Needed: the moving holder of a small video camera that tilts from 30° up to 90° down on a rescue drone, in a dry, sealed pod. 500 a year.

Datum: the tilt axis, along x; z points ahead with the camera level. Sizes in mm.

- Camera: 19 x 19 x 18 body centred on the axis at x 6. Lens 14 across, reaching 19 ahead. Two M2 threads in its +x side, at z ±5.5. A lead leaves its back.
- Servo arm on the axis: x -8 to -5.5, 4.4 wide, 10 between its end centres, pointing backward. Up to 0.1 N m.
- Pivot pin: 3 across, x 17.5 to 27.5, bonded in last from +x.
- The carrier's faces stand at x -8.5 and 22.5, and its foot 20.2 behind the axis.

The drum turns close to its carrier's foot, so it's round about the tilt axis, with a radius of 16 mm. That leaves 4.2 mm to the foot at every angle and 0.5 mm at each end.

It's printed in PA12 powder: the camera's room opens to the back, the lens hole to the front and the other pockets to the sides. It stands on its axis in the printer, so the bores about that axis come out round.

The camera goes in from behind and is screwed to a 2.5 mm web at x = 15.5 to 18. A 6 mm slot lets its lead move as the drum tilts.

The servo's arm lies in a pocket with 0.25 mm of play, so torque passes without a screw. The drum's servo end hangs on the arm alone, so the slack can reach 2 x 0.25 / 10, or 2.9° each way, which is acceptable for a video picture. The pin's bore is 3.3 mm, with room for epoxy and a chamfer to lead it in.

The part in FreeCAD (millimetres):

```python
"""Camera drum."""

import FreeCAD as App
import Part
from FreeCAD import Vector

CLEAR = {2: 2.4, 3: 3.4, 4: 4.5}
DRUM_R = 16
DRUM_FROM = -8
DRUM_TO = 22
DRUM_WALL = 1.6
LENS_X = 6
LENS_D = 14
CAMERA_W = 19
CAMERA_SCREW_Z = 5.5
HORN_W, HORN_L, HORN_T, PRINT_PLAY = 4.4, 10, 2.5, 0.25  # the servo's own arm
PIVOT_D = 3
GLUE_PLAY = 0.3
CAMERA_SIDE = LENS_X + CAMERA_W / 2
DRUM_WEB = CAMERA_SIDE + 2.5
ALONG_X = Vector(1, 0, 0)
THROUGH = DRUM_R + 1  # openings run past the drum's skin


def turned(*profile):
    """A solid of revolution about the tilt axis from its half section (radius, x)."""
    points = [Vector(x, 0, -r) for r, x in profile]
    face = Part.Face(Part.makePolygon(points + points[:1]))
    return face.revolve(Vector(0, 0, 0), ALONG_X, 360)


def led_in(d, floor, mouth, lead=0.4):
    """A bore along x with a chamfer at its mouth."""
    return turned((0, floor), (d / 2, floor), (d / 2, mouth - lead), (d / 2 + lead, mouth), (0, mouth))


def horn(play):
    """The arm on the servo's output; it points backward when the camera is level."""
    r = HORN_W / 2 + play
    a, b = Vector(DRUM_FROM, -r, 0), Vector(DRUM_FROM, r, 0)
    c, d = Vector(DRUM_FROM, r, -HORN_L), Vector(DRUM_FROM, -r, -HORN_L)
    outline = Part.Wire([
        Part.Arc(a, Vector(DRUM_FROM, 0, r), b).toShape(),
        Part.LineSegment(b, c).toShape(),
        Part.Arc(c, Vector(DRUM_FROM, 0, -HORN_L - r), d).toShape(),
        Part.LineSegment(d, a).toShape(),
    ])
    return Part.Face(outline).extrude(Vector(HORN_T + 2 * play, 0, 0))


inner, room = DRUM_R - DRUM_WALL, CAMERA_SIDE - CAMERA_W - 0.4
drum = turned((0, DRUM_FROM), (DRUM_R - 0.5, DRUM_FROM), (DRUM_R, DRUM_FROM + 0.5), (DRUM_R, DRUM_TO - 0.5), (DRUM_R - 0.5, DRUM_TO),
              (inner, DRUM_TO), (inner, DRUM_WEB), (3.2, DRUM_WEB), (3.2, DRUM_TO), (0, DRUM_TO))
drum = drum.cut(turned((0, room), (inner, room), (inner, CAMERA_SIDE), (0, CAMERA_SIDE)))

# the camera goes in from behind
camera_w = CAMERA_W + 0.6
drum = drum.cut(Part.makeBox(CAMERA_SIDE - room, camera_w, THROUGH, Vector(room, -camera_w / 2, -THROUGH)))

drum = drum.cut(Part.makeCylinder(LENS_D / 2 + 0.3, THROUGH, Vector(LENS_X, 0, 0)))
# way for the lead as it tilts
drum = drum.cut(Part.makeBox(6, THROUGH, THROUGH, Vector(LENS_X - 3, -THROUGH, -THROUGH)))

drum = drum.cut(horn(PRINT_PLAY))
drum = drum.cut(led_in(PIVOT_D + GLUE_PLAY, CAMERA_SIDE, DRUM_TO))
for z in (CAMERA_SCREW_Z, -CAMERA_SCREW_Z):
    drum = drum.cut(Part.makeCylinder(CLEAR[2] / 2, DRUM_WEB - CAMERA_SIDE, Vector(CAMERA_SIDE, 0, z), ALONG_X))

result = drum.removeSplitter()
Part.show(result)
```
